Close the bottom of a drone's motor pod and cool the controller inside. Datum: the pod's axis, at the controller board's underside; z up, x along the arm.

The board is round, 91 mm across and 1.6 mm thick, and cut off straight at x = -30. A soft insulating pad, 1 mm thick, goes under it and should be squeezed to 0.8 mm. Solder tails stand about 1.2 mm out of the board at (-12.2, ±4.6), (11.5, 0) and (11.5, ±19), and must not pierce the pad. Three posts with M3 threads stand on the board at radius 40.5 mm, at 0, 120 and 240 degrees.

The pod's shell has a 92.4 mm opening with its lower face at z -2.4. You hold that shell up. The controller passes 1.1 kW in the hover; allow 3 % as heat. Outside are rain and propeller wash, up to 35 °C. 360 a year.

About 33 W must cross the pad and leave into the air under the pod. I use 6061, which conducts well and mills cleanly. The rim is turned; the pad's face, the pilot and the fins are milled.

A 92 mm pilot centres the part in the shell, and a 98 mm rim carries the shell's edge. Three bosses 0.8 mm high stand on the inner face. The board is clamped on them, so the screws cannot squeeze the pad further. Pockets 8 mm wide and 1.5 mm deep lie under the solder tails, and the pad bends into them instead of being pierced.

Below, 15 slots 4 mm wide and 4.5 mm deep leave fins of 2 mm. Each 6 mm of pitch gains 9 mm of wall, about 2.5 times the flat area. The base stays 2.6 mm thick to spread the heat, and 1.1 mm where a pocket lies over a slot. The screw heads sit in 6.4 mm wells between the fins. The board's temperature in the hover is to be tested.

The part in CadQuery (millimetres):

```python
"""Heat sink. Here z = 0 is the arm's axis; the board's underside lies at z = -21.1."""

import math
import cadquery as cq

CLEAR = {3: 3.4, 4: 4.5, 5: 5.5}
MOUNT_Z = 20.5
POST_D = 6
POST_L = 40
POST_R = 40.5
POD_D = 112
POD_BELLY = -23.5
SINK_D, SINK_PILOT, SINK_FLOOR, SINK_RIM, SINK_BOTTOM, SINK_FLAT = 98, 92, -24.5, -25, -29, 80
FIN_SLOT, FIN_PITCH, FIN_SLOTS, SINK_WELL = 4, 6, 15, 6.4
ESC_T = 1.6
PAD_GAP = 0.8
ESC_TOP = MOUNT_Z - POST_L
SINK_TOP = ESC_TOP - ESC_T - PAD_GAP
ESC_SUPPLY = [(-12.2, 4.6), (-12.2, -4.6)]
ESC_PHASES = [(11.5, y) for y in (-19, 0, 19)]
TAIL_POCKET_D, TAIL_POCKET = 8, 1.5  # the board's solder tails press the unbroken, insulating pad into these


def polar(radius, angle):
    return radius * math.cos(math.radians(angle)), radius * math.sin(math.radians(angle))


POSTS = [polar(POST_R, a) for a in (0, 120, 240)]

body = (
    cq.Workplane("XZ")
    .moveTo(0, SINK_BOTTOM)
    .lineTo(SINK_FLAT / 2, SINK_BOTTOM)
    .tangentArcPoint((SINK_D / 2, SINK_RIM), relative=False)
    .lineTo(SINK_D / 2, POD_BELLY)
    .lineTo(SINK_PILOT / 2, POD_BELLY)
    .lineTo(SINK_PILOT / 2, SINK_TOP)
    .lineTo(0, SINK_TOP)
    .close()
    .revolve(360, (0, 0), (0, 1))
)

top = cq.Workplane("XY", origin=(0, 0, SINK_TOP))
floor = cq.Workplane("XY", origin=(0, 0, SINK_FLOOR))

# the board is clamped on these, and they limit the pad's squeeze
posts = top.pushPoints(POSTS).circle(POST_D / 2).extrude(PAD_GAP)
slots = floor.rarray(1, FIN_PITCH, 1, FIN_SLOTS).rect(POD_D, FIN_SLOT).extrude(-10, combine=False)
wells = floor.pushPoints(POSTS).circle(SINK_WELL / 2).extrude(-10, combine=False)

sink = (
    body.union(posts)
    .cut(slots)
    .cut(wells)
    .copyWorkplane(cq.Workplane("XY"))
    .pushPoints(POSTS)
    .hole(CLEAR[3])
    .copyWorkplane(cq.Workplane("XY", origin=(0, 0, SINK_TOP)))
    .pushPoints(ESC_SUPPLY + ESC_PHASES)
    .hole(TAIL_POCKET_D, TAIL_POCKET)
)

result = sink
```
